The undercarriage of a small UAV is bent from wire. This part holds its two cross wires up against a flat seat under the belly, and comes off when the undercarriage is changed.

Datum: middle of the seat's lower face; x across, y aft.

- Front wire: 2 mm, at y −14. Rear wire: 1.5 mm, at y 14. Both touch the seat and are straight out to x ±33.5.
- Four thread-forming screws, 2.2 × 6.5 mm, at x ±22.5, y ±7.5. The seat's bosses take up to 5.5 mm of thread.
- The recess in the belly is 70 × 46 mm.
- Drag at the wheels levers the front wire down with 50 N.
- The wires must not shift fore and aft.
- Stones, grass and damp. 100 a year.

The part needs two shaped channels and thin webs, in small numbers. Printing in PA12 gives both in one piece, tough enough for stones.

Each channel is as wide and as deep as its wire, with a round bottom and a 1.5 mm wall. The wire is thus trapped against the seat and can't move fore or aft. The channels are 67 mm long, the whole straight length, which keeps the wires from rocking.

Two webs, 12 mm wide and 2 mm thick, join the channels and take two screws each. With 2 mm under the heads, 4.5 mm of thread bites into the bosses. The front wire pulls 6.5 mm beyond its screws. Each web carries 25 N, and at the 2.5 mm hole 25 × 6.5 / 6.3 mm³ = 26 MPa, against more than 40 MPa for the material. Between the webs it stays open, to save mass.

The part in FreeCAD (millimetres):

```python
"""Gear retainer."""

import FreeCAD as App
import Part
from FreeCAD import Vector

SIDES = (1, -1)  # left, right
LEG_D = 2
BRACE_D = 1.5
LEG_Y = 138
BRACE_Y = 166
GEAR_SEAT_Z = -35
GEAR_SCREWS = (45, 15)
RETAINER_LONG, RETAINER_WALL, RETAINER_WEB = 67, 1.5, (12, 2)  # the webs' width and thickness
GEAR = Vector(0, (LEG_Y + BRACE_Y) / 2, GEAR_SEAT_Z)
GEAR_HOLES = [(x * GEAR_SCREWS[0] / 2, y * GEAR_SCREWS[1] / 2) for x in SIDES for y in SIDES]


def channel(y, d, wall):
    """A round-bottomed bar along x, open side at z = 0, wall larger than the wire's groove."""
    x, r = -RETAINER_LONG / 2, d / 2 + wall
    a, b = Vector(x, y - r, 0), Vector(x, y - r, -d / 2)
    c, e = Vector(x, y + r, -d / 2), Vector(x, y + r, 0)
    edges = [
        Part.LineSegment(a, b).toShape(),
        Part.Arc(b, Vector(x, y, -d / 2 - r), c).toShape(),
        Part.LineSegment(c, e).toShape(),
        Part.LineSegment(e, a).toShape(),
    ]
    return Part.Face(Part.Wire(edges)).extrude(Vector(RETAINER_LONG, 0, 0))


wires = [(LEG_Y - GEAR.y, LEG_D), (BRACE_Y - GEAR.y, BRACE_D)]
webs = [
    Part.makeBox(
        RETAINER_WEB[0], BRACE_Y - LEG_Y, RETAINER_WEB[1],
        Vector(side * GEAR_SCREWS[0] / 2 - RETAINER_WEB[0] / 2, LEG_Y - GEAR.y, -RETAINER_WEB[1]),
    )
    for side in SIDES
]
retainer = webs[0].multiFuse(webs[1:] + [channel(y, d, RETAINER_WALL) for y, d in wires])
for y, d in wires:
    retainer = retainer.cut(channel(y, d, 0))
for x, y in GEAR_HOLES:
    retainer = retainer.cut(Part.makeCylinder(1.25, 5, Vector(x, y, -2.5)))

result = retainer.removeSplitter()
Part.show(result)
```
